We need the front cap that clamps a dividing head's tilting housing into its base. 400 a year.

Datum: the tilt axis, and the cap's mid-plane across it. The housing's trunnion is 179.92 mm in diameter, and its lower half lies in the base. The base's top face is 0.5 mm below the axis, with M16 threads, 29 mm deep, 104 mm to each side. Each screw pulls 31 kN, and all of that must squeeze the trunnion, which has to resist 294 Nm of tipping.

A vernier plate, 22 mm wide, 16 mm along the axis and 4 mm thick, sits 35 degrees above horizontal on the side away from the chuck. Its face lies at radius 103 mm and its rear edge 15.5 mm behind the mid-plane. Its M4 screw is 5.5 mm behind the mid-plane.

Neighbours stand 16 mm before and behind the mid-plane. Coolant and chips reach it.

The feet end at the tilt axis, so 0.5 mm stays open above the base and the screws never bottom the cap. They bend it round the trunnion instead. That is why I choose ductile iron over grey. At 400 a year a sand casting suits the arched shape, with draft to both sides of the mid-plane and 3 mm of stock in the seat.

The cap is 30 mm wide, which leaves 1 mm to each neighbour. The arch has a 180 mm seat and an outside radius of 110 mm, so it is 20 mm thick. The ears are 41 mm high, with 17 mm holes. Their head seats are sunk to 39 mm above the axis, and the 25 mm counterbores also cut into the arch, to make room for the heads.

The vernier gets a flat-floored pocket at radius 99 mm, which puts its 4 mm plate at 103 mm. The pocket is open to the rear, where the scale is read, and 9 mm of iron remains under it.

The model, in CadQuery:

```python
"""Front strap: the cap, with Z along the tilt axis to the front, Y up and the chuck toward +X."""

from math import cos, radians, sin

import cadquery as cq

DRAFT = 1.2

UPRIGHT_X = 121
CRADLE_D = 180
STRAP_R = 110
STRAP_W = 30
EAR_H = 41
STRAP_SCREW_X = 104
EDGE = 0.5
POINTER, POINTER_CORNER = (16, 22, 4), 4
POINTER_SEAT = (2 * POINTER[0], POINTER[1] + 0.1, POINTER_CORNER - 0.5)
READ_ANGLE = 145  # where the tilt is read
VERNIER_R = 99
VERNIER_OUT = (cos(radians(READ_ANGLE)), sin(radians(READ_ANGLE)), 0)
VERNIER_AT = cq.Plane(
    origin=(VERNIER_R * VERNIER_OUT[0], VERNIER_R * VERNIER_OUT[1], -7.5),
    xDir=(0, 0, -1),
    normal=VERNIER_OUT,
)


def strap_casting():
    ears = (
        cq.Workplane("XY")
        .sketch()
        .rect(2 * UPRIGHT_X, 2 * EAR_H)
        .vertices()
        .fillet(3)
        .finalize()
        .extrude(STRAP_W / 2, taper=DRAFT)
    )
    return (
        cq.Workplane("XY")
        .circle(STRAP_R)
        .extrude(STRAP_W / 2, taper=DRAFT)
        .union(ears)
        .faces(">Z")
        .edges()
        .fillet(2.5)
        .mirror("XY", union=True)
    )


def plain_strap():
    front = cq.Workplane("XY").box(
        3 * UPRIGHT_X, 2 * STRAP_R, 2 * STRAP_W, centered=(True, False, True)
    )
    r, end = CRADLE_D / 2, STRAP_W / 2
    seat = (
        cq.Workplane("XZ")
        .polyline([
            (0, -end),
            (r + EDGE, -end),
            (r, -end + EDGE),
            (r, end - EDGE),
            (r + EDGE, end),
            (0, end),
        ])
        .close()
        .revolve(360, (0, 0, 0), (0, 1, 0))
    )
    return (
        strap_casting()
        .intersect(front)
        .cut(seat)
        .copyWorkplane(cq.Workplane("ZX", origin=(0, EAR_H + 25, 0)))
        .pushPoints([(0, -STRAP_SCREW_X), (0, STRAP_SCREW_X)])
        .cboreHole(17, 25, 27)
    )


def pointer_seat(at):
    length, width, corner = POINTER_SEAT
    return (
        cq.Workplane(at)
        .center(POINTER[0] / 2, 0)
        .sketch()
        .rect(length, width)
        .vertices()
        .fillet(corner)
        .finalize()
        .extrude(15)
    )


strap = (
    plain_strap()
    .cut(pointer_seat(VERNIER_AT))
    .copyWorkplane(cq.Workplane(VERNIER_AT))
    .pushPoints([(-2, 0)])
    .hole(4, 11)
)

result = strap
```
